This part ends a high-purity gas line and seals it against a flat annealed nickel gasket, 11.9 mm outside with a 5.6 mm hole; 50,000 are needed a year. Taking the gasket's near face as datum, it must press on a 7.85 mm circle there, biting 0.09 mm, while a loose nut pushes it forward with up to 10 kN from a thrust face 4.8 mm behind; the nut has a 9.1 mm back bore and a thread that passes 12.75 mm, and a gasket retainer clips on an 11.4 mm diameter at the front. At the rear, within 21 mm of the datum, it is welded to tube of 6.35 mm outside and 0.89 mm wall, whose weld clamp grips at least 6 mm of straight length, and it holds 350 bar of nitrogen, hydrogen or silane at 200 °C to ASME B31.3, or high vacuum.

The nut load and the weld pull the material two ways. On the 51 mm² shoulder, 10 kN makes 196 MPa, so I use 316L bar, cold drawn to 380 MPa. The weld softens the stub, so the bar is also certified as 316: the thinnest wall, 0.828 mm, then rates 389 bar at 200 °C.

All faces are round about one axis, so the part is turned from bar, then electropolished. A half-round bead of 0.4 mm radius presses the gasket. At 0.09 mm bite its contact is 0.5 mm wide, and the end face stays clear.

The 12.65 mm collar passes the nut's thread. An 8.9 mm neck centres the nut, and a cone leads it there. A relief sinks the corner radius, so the flat shoulder starts at 9.07 mm, inside the nut's bore. The 9.8 mm stub gives the weld clamp ample grip, and the straight 4.6 mm bore follows the tube's.

The model, in CadQuery:

```python
"""Gland."""

from math import radians, tan
import cadquery as cq

LENGTH = 18.4  # stub tip to bead crest
BORE_D = 4.6  # 1/4 face seal
STUB_D = 6.35  # weld end for 1/4 inch tube
STUB_L = 9.8  # for welding; too short for a twin-ferrule port
CONE_ANGLE = 30  # from square
NECK_D = 8.9  # centres a 1/4 face seal nut by its 9.1 back bore
RELIEF_W = 0.9  # undercut that lets the nut sit flat on the shoulder
RELIEF_ANGLE = 15
COLLAR_D = 12.65  # passes the nut's 9/16-18 thread
COLLAR_L = 1.8
HEAD_D = 11.4  # takes a 1/4 gasket retainer
HEAD_L = 4.8  # 1/4 face seal: shoulder to bead crest
HEAD_CHAMFER = 0.4  # lead-in for the retainer
BEAD_D = 7.85  # crest circle of the 1/4 face seal
BEAD_R = 0.4  # half-round sealing bead
FLARE = 0.4  # eases the bore out toward the gasket's 5.6 hole
BLEND_R = 0.25  # roots and corners
TIP_R = 0.15
MOUTH_BREAK = 0.05
NECK_Z = STUB_L + (NECK_D - STUB_D) / 2 * tan(radians(CONE_ANGLE))
SHOULDER_Z = LENGTH - HEAD_L
RELIEF_Z = SHOULDER_Z - RELIEF_W
RELIEF_D = NECK_D - 2 * RELIEF_W * tan(radians(RELIEF_ANGLE))
HEAD_Z = SHOULDER_Z + COLLAR_L
FACE_Z = LENGTH - BEAD_R


def gland_section():
    """Half section: x is the radius, y runs from the stub tip to the bead."""
    return (
        cq.Workplane("XZ")
        .moveTo(BORE_D / 2, FACE_Z).lineTo(BORE_D / 2, 0)  # bore
        .lineTo(STUB_D / 2, 0).lineTo(STUB_D / 2, STUB_L)  # stub
        .lineTo(NECK_D / 2, NECK_Z).lineTo(NECK_D / 2, RELIEF_Z).lineTo(RELIEF_D / 2, SHOULDER_Z)  # neck and relief
        .lineTo(COLLAR_D / 2, SHOULDER_Z).lineTo(COLLAR_D / 2, HEAD_Z)  # collar
        .lineTo(HEAD_D / 2, HEAD_Z).lineTo(HEAD_D / 2, FACE_Z)  # head
        .lineTo(BEAD_D / 2 + BEAD_R, FACE_Z)
        .threePointArc((BEAD_D / 2, LENGTH), (BEAD_D / 2 - BEAD_R, FACE_Z))  # bead
        .close()
    )


def corner(z, *diameters):
    """Picks the round edges of the given diameters at height z."""
    return lambda e: (
        e.geomType() == "CIRCLE"
        and abs(e.Center().z - z) < 1e-3
        and any(abs(e.radius() - d / 2) < 1e-3 for d in diameters)
    )


gland = gland_section().revolve(360, (0, 0, 0), (0, 1, 0))
gland = (
    gland.edges("%CIRCLE")
    .filter(lambda e: STUB_L - 1e-3 < e.Center().z < HEAD_Z + 1e-3)
    .fillet(BLEND_R)
)
gland = (
    gland.edges()
    .filter(corner(FACE_Z, BEAD_D - 2 * BEAD_R, BEAD_D + 2 * BEAD_R))
    .fillet(BLEND_R)
)
gland = gland.edges().filter(corner(0, STUB_D)).fillet(TIP_R)
gland = gland.edges().filter(corner(FACE_Z, HEAD_D)).chamfer(HEAD_CHAMFER)
gland = gland.edges().filter(corner(FACE_Z, BORE_D)).chamfer(FLARE)
gland = gland.edges().filter(corner(0, BORE_D)).chamfer(MOUTH_BREAK)

result = gland
```
